The pivot that turns a robot's hand up and down.
- Datum: middle of the joint, z = 0 along the pivot.
- Two bearings of 12 mm bore, from z = ±21 to ±26, each followed by a 1 mm shim.
- A bevel gear with a 12 mm bore sits between z = -21 and -7, and drives through a 4 × 4 × 12 key centred at z = -14. A loose spacer fills the rest.
- Two hand plates, 4 mm thick, lie from z = ±27 to ±31. Each has a hexagonal hole, 10 mm across flats.
- An M5 × 8 screw with a 1.2 mm washer closes each end. It must clamp plate, shim and inner ring together.
- Torque: 9.9 N m rated, 19.8 N m peak, through 90 degrees each way.
- Damp and dusty. Three a year.

Everything slides on from the ends, so nothing may be larger than the 12 mm bearing bore. The hexagons are milled to 9.95 mm across flats. Their corners measure 11.5 mm and stay inside the round, and they turn the plates without relying on the screws' friction.

Lengths are set for the clamp. The round part ends at ±26.8 mm, 0.2 mm inside the plates, and the hexagons end at ±30.7 mm, 0.3 mm below the washers. The screws therefore squeeze the stack and not the shaft. Each end is tapped M5, 7.5 mm deep, and the screw engages 6.5 mm.

The keyseat is 2.5 mm deep and leaves a 9.5 mm core. Even with all the peak torque passing one way, shear there is 16 × 19.8 / (π × 0.0095³) = 118 MPa. Stainless 303 carries that and needs no coating in the damp.

The model, in FreeCAD:

```python
"""Wrist shaft."""

import math

import FreeCAD as App
import Part
from FreeCAD import Vector

PITCH = {2.5: 0.45, 3: 0.5, 4: 0.7, 5: 0.8, 6: 1.0, 8: 1.25}  # ISO 261 coarse
BEARINGS = {  # bore, outside, width, flange diameter, flange width, grams
    "F6801": (12, 21, 5, 23, 1, 7)}
KEYS = {3: (3, 1.8, 1.4), 4: (4, 2.5, 1.8), 5: (5, 3, 2.3), 6: (6, 3.5, 2.8), 8: (7, 4, 3.3), 10: (8, 5, 3.3), 12: (6, 3.9, 2.3)}
SLIP = 0.05  # comes off a spigot that slips into its bore
WRIST_FORK = dict(gap=42)
WRIST_KEY = (4, 12)
WRIST_HEX = 10
HAND_W = 54
HAND_T = 4


def polar(radius, angle):
    return radius * math.cos(math.radians(angle)), radius * math.sin(math.radians(angle))


def tapped(size, depth, mouth, way):
    """A blind thread; its core is drilled three pitches deeper."""
    core, drilled = round(size - PITCH[size], 1), depth + 3 * PITCH[size]
    thread = Part.makeCylinder(size / 2, depth, mouth, way)
    bore = Part.makeCylinder(core / 2, drilled, mouth, way)
    tip = Part.makeCone(core / 2, 0, 0.3 * core, mouth + way * drilled, way)
    return thread.multiFuse([bore, tip]).removeSplitter()


def keyseat(shaft, d, key, z):
    """Cuts a DIN 6885 keyseat, centred at z, into the shaft; it is on +x."""
    return shaft.cut(make_key(*key).translated(Vector(d / 2 - KEYS[key[0]][1], 0, z)))


def make_key(width, length):
    """DIN 6885 form A: it lies along z, and stands on x = 0."""
    r, z = width / 2, (length - width) / 2
    a, b, c, d = Vector(0, r, -z), Vector(0, r, z), Vector(0, -r, z), Vector(0, -r, -z)
    outline = Part.Wire([
        Part.LineSegment(a, b).toShape(),
        Part.Arc(b, Vector(0, 0, length / 2), c).toShape(),
        Part.LineSegment(c, d).toShape(),
        Part.Arc(d, Vector(0, 0, -length / 2), a).toShape(),
    ])
    return Part.Face(outline).extrude(Vector(KEYS[width][0], 0, 0))


WRIST_KEY_Z = 1 + WRIST_KEY[1] / 2 - WRIST_FORK["gap"] / 2

r, end = BEARINGS["F6801"][0] / 2, HAND_W / 2 + HAND_T - 0.3
part = Part.makeCylinder(r, HAND_W - 0.4, Vector(0, 0, -HAND_W / 2 + 0.2))

corner = (WRIST_HEX - SLIP) / 2 / math.cos(math.radians(30))
hexagon = Part.makePolygon([Vector(*polar(corner, 60 * (k % 6)), -end) for k in range(7)])
part = part.fuse(Part.Face(hexagon).extrude(Vector(0, 0, 2 * end))).removeSplitter()

part = keyseat(part, 2 * r, WRIST_KEY, WRIST_KEY_Z)
for side in (1, -1):
    part = part.cut(tapped(5, 7.5, Vector(0, 0, side * end), Vector(0, 0, -side)))

result = part
Part.show(result)
```
